In the drive of a small toy robot, this double gear takes the motor's motion on to the next shaft. All gears have module 0.5 and a pressure angle of 20 degrees.
1. It is driven by an 8-tooth acetal pinion, shift +0.3, at a centre distance of 9.1 mm, and steps down 3.5:1.
2. It drives a 30-tooth acetal wheel, shift -0.3, at 9.85 mm, and steps down 3.33:1.
3. It spins on a fixed steel pin of 1.5 mm between two bosses, 3.8 mm across and 5.8 mm apart. Measured from the inner boss, the motor's pinion spans -0.1 to 3.2 mm and the next wheel 2.8 to 5.1.
4. The motor runs at 10,000 rpm and gives 1.5 mN m at most.
5. Greased, in a closed case; 400,000 a year.

The ratios fix 28 and 9 teeth. Both mating gears are acetal, so this one is PA6, to avoid running a plastic on itself. It is moulded in one piece, parted between wheel and pinion.

The large wheel is 2.1 mm wide and ends 0.5 mm short of the next shaft's wheel, which overlaps it. The small pinion is 3.3 mm long and covers the full 2.3 mm of that wheel. At the motor's peak the pinion carries at most 1.5 x 3.5 = 5.3 mN m, or 2.3 N at its 2.25 mm pitch radius, which is light for these teeth. A shift of +0.3 thickens its nine teeth at the root; the wheel has -0.3 to match.

The bore is 1.65 mm, for free running on the pin. The gear is 5.4 mm long, 0.4 less than the gap. Its gate lies 3.7 mm from the axis, outside the bosses' faces.

The part in build123d (millimetres):

```python
"""First gear. z runs from the inner boss, whose face is at z = 32.2, toward the outer one."""

import functools
from math import acos, cos, degrees, pi, radians, sin, tan
from build123d import *

LEAD_IN = 0.3
MODULE = 0.5
SHIFT = 0.3
PINION_ADDENDUM, WHEEL_ADDENDUM = 0.95, 1.15  # in modules: the contact ratio stays over 1 with the centres 0.25 wide
STAGES = [(8, 28), (9, 30), (9, 30)]  # from the motor to the axle
GEAR_Z = [(30.9, 32.1, 35.4), (32.4, 34.5, 37.8), (35, 37.3, 41.2), (34.9, 38, 41.2)]
PIN_D = 1.5
RUNNING = 0.15


def polar(r, angle, at=(0, 0)):
    return at[0] + r * cos(radians(angle)), at[1] + r * sin(radians(angle))


def polygon(points, plane=Plane.XY):
    with BuildSketch(plane) as sketch:
        Polygon(*points, align=None)
    return sketch.sketch


def half_section(rows):
    """Rows (r, z), to be revolved about z."""
    return polygon(rows, Plane.XZ)


def turned(rows, x=0, y=0):
    """A body of revolution about z through rows (r, z)."""
    return Solid.revolve(half_section(rows).face(), 360, Axis.Z).moved(Pos(x, y))


def pin_hole(x, y, mouth, floor, d, lean=0.0):
    """A bore with a lead-in chamfer at its mouth, d across at its floor."""
    r, inward = d / 2 + lean * abs(mouth - floor), 1 if floor > mouth else -1
    return turned([(0, mouth), (r + LEAD_IN, mouth), (r, mouth + inward * LEAD_IN), (d / 2, floor), (0, floor)], x, y)


def spur(teeth, shift, z):
    """Involute teeth, 20 degrees, with a tooth on +x."""
    pitch, pressure = MODULE * teeth / 2, radians(20)
    base, root, tip = pitch * cos(pressure), pitch - MODULE * (1.25 - shift), pitch + MODULE * (shift + (PINION_ADDENDUM if shift > 0 else WHEEL_ADDENDUM))
    involute = lambda angle: tan(angle) - angle
    half = lambda r: degrees((pi / 2 + 2 * shift * tan(pressure) - 0.04) / teeth + involute(pressure) - involute(acos(min(base / r, 1))))
    low = max(base, root)
    edges = []
    for k in range(teeth):
        at = lambda r, side, turn=0: (*polar(r, 360 * (k + turn) / teeth + side * half(r)), z)
        flank_of = lambda side: [at(low + (tip - low) * share, side) for share in (0, 0.4, 1)]
        edges += [Edge.make_three_point_arc(*flank_of(-1)), Edge.make_line(at(tip, -1), at(tip, 1)), Edge.make_three_point_arc(*flank_of(1)[::-1])]
        gap = [at(low, 1), at(root, 1), at(root, -1, 1), at(low, -1, 1)] if low > root else [at(root, 1), at(root, -1, 1)]
        edges += [Edge.make_line(a, b) for a, b in zip(gap, gap[1:])]
    return Face(Wire(edges))


def compound_gear(k):
    low, step, top = GEAR_Z[k]
    with BuildPart() as gear:
        extrude(spur(STAGES[k - 1][1], -SHIFT, low), amount=step - low)
        extrude(spur(STAGES[k][0], SHIFT, step), amount=top - step)
        add(pin_hole(0, 0, low, top, PIN_D + RUNNING), mode=Mode.SUBTRACT)
    return gear.part


@functools.cache
def make_first_gear():
    return compound_gear(1)


result = make_first_gear()
```
